A delivery robot's load deck is an aluminium plate with sharp edges, and it needs a skin that protects totes, hands and the lamps below its edge. Taking the plate's top as datum: the plate is 4 mm thick and its edge lies 19 mm inside a 470 × 704 mm outline with R900 ends and R58 corners, beyond which nothing may stand; a rim with lamps on it has its outermost face 9 mm inside that outline and its top 7 mm down. Six M6 screws with 10.5 mm heads clamp the plate at x ±195, y −235, 0 and 235 from the centre, and an M4 bonding screw passes at (−206, 270); the mast's foot, 138 mm wide, comes through at the front and ends at y −270, totes of up to 100 kg are set down on a 2 mm rubber mat that is bonded on top and holed round the M6 heads, and 300 are made each year.

A shallow vacuum-formed tray of ABS gives soft edges without a costly mould. The wall is 2.5 mm. Its top is bonded flat on the plate, so the payload only squeezes it.

The top edge is rounded at 14 mm on the outside. Inside, that leaves 11.5 mm, and the plate's edge ends about 1.5 mm before the rounding begins, so the cover lies flat. The sides lean in by 5° for release and come down 16 mm below the plate's top. They lap the rim by 9 mm and hide the joint, and at 3 mm inside the outline they clear the lamps.

Six 13 mm holes let the M6 heads bear on metal, as plastic under them would creep and loosen the deck. The heads are 3.3 mm high, so they stay 1.2 mm below the mat's top and the totes don't touch them. A notch 142 mm wide, routed back to y −268, clears the mast's foot by 2 mm.

CAD program (FreeCAD, mm):

```python
"""Deck cover. Heights count from the floor: the plate's top lies at z = 294."""

import math
import FreeCAD as App
import Part
from FreeCAD import Vector


def both(*points):
    """Each point, followed by its mirror image on the other side of the robot."""
    return [(side * p[0], *p[1:]) for p in points for side in SIDES]


SIDES = (1, -1)  # the robot's left, then its right
WIDTH, LENGTH, BOW_R, CORNER_R = 470, 704, 900, 58
POST_X = 195
ROUTED_R, COVER_HOLE = 8, 5
MAST_D = 60
MAST_FRONT = -335
MAST_BACK = MAST_FRONT + MAST_D
FOOT_W = 138
BEARER_YS = (-235, 0, 235)
BUSH_X = POST_X
DECK_Z = 290
DECK_T = 4
DECK_HOLES = both(*[(BUSH_X, y) for y in BEARER_YS])
COVER_Z, COVER_T, COVER_INSET, COVER_DRAFT, COVER_R = 278, 2.5, 3, 5, 14
COVER_TOP = DECK_Z + DECK_T + COVER_T
SCREW_WELL = 13
NOTCH_W, NOTCH_Y = FOOT_W + 4, MAST_BACK + 7
EARTH_AT = (-206, 270)


def plan(inset, z):
    """The base seen from above: straight sides, bowed ends, round corners."""
    x = WIDTH / 2 - inset
    bow_y = BOW_R - LENGTH / 2
    corner_x = WIDTH / 2 - CORNER_R
    corner_y = math.sqrt((BOW_R - CORNER_R) ** 2 - corner_x ** 2) - bow_y
    turn = math.degrees(math.acos(corner_x / (BOW_R - CORNER_R)))

    def arc(radius, cx, cy, start, end):
        return Part.makeCircle(radius - inset, Vector(cx, cy, z), Vector(0, 0, 1), start, end)

    return Part.Wire([
        Part.makeLine(Vector(x, -corner_y, z), Vector(x, corner_y, z)),
        arc(CORNER_R, corner_x, corner_y, 0, turn),
        arc(BOW_R, 0, -bow_y, turn, 180 - turn),
        arc(CORNER_R, -corner_x, corner_y, 180 - turn, 180),
        Part.makeLine(Vector(-x, corner_y, z), Vector(-x, -corner_y, z)),
        arc(CORNER_R, -corner_x, -corner_y, 180, 180 + turn),
        arc(BOW_R, 0, bow_y, 180 + turn, 360 - turn),
        arc(CORNER_R, corner_x, -corner_y, 360 - turn, 360),
    ])


def drafted(inset, z0, z1, angle):
    """The plan at z0, raised to z1 with walls that lean inward."""
    lean = (z1 - z0) * math.tan(math.radians(angle))
    return Part.makeLoft([plan(inset, z0), plan(inset + lean, z1)], True, True)


def tub_body(inset, z0, z1, angle, radius, wall):
    """A drafted tub with a rounded top edge: its outside, or with a wall the room inside it."""
    top = z1 - wall
    tub = drafted(inset + wall / math.cos(math.radians(angle)), z0, top, angle)
    rim = [e for e in tub.Edges if abs(e.CenterOfMass.z - top) < 0.01]
    return tub.makeFillet(radius - wall, rim)


def cover_body(wall):
    return tub_body(COVER_INSET, COVER_Z, COVER_TOP, COVER_DRAFT, COVER_R, wall)


def deck_notch(z, height):
    y0 = -LENGTH / 2 - 20
    block = Part.makeBox(NOTCH_W, NOTCH_Y - y0, height, Vector(-NOTCH_W / 2, y0, z))
    return block.makeFillet(ROUTED_R, [e for e in block.Edges if e.BoundBox.ZLength > 1])


cover = cover_body(0).cut(cover_body(COVER_T))

cut_z, cut_h = COVER_Z - 30, 60
cover = cover.cut(deck_notch(cut_z, cut_h))
for x, y in DECK_HOLES:
    cover = cover.cut(Part.makeCylinder(SCREW_WELL / 2, cut_h, Vector(x, y, cut_z)))
cover = cover.cut(Part.makeCylinder(COVER_HOLE / 2, cut_h, Vector(*EARTH_AT, cut_z)))

result = cover
Part.show(result)
```
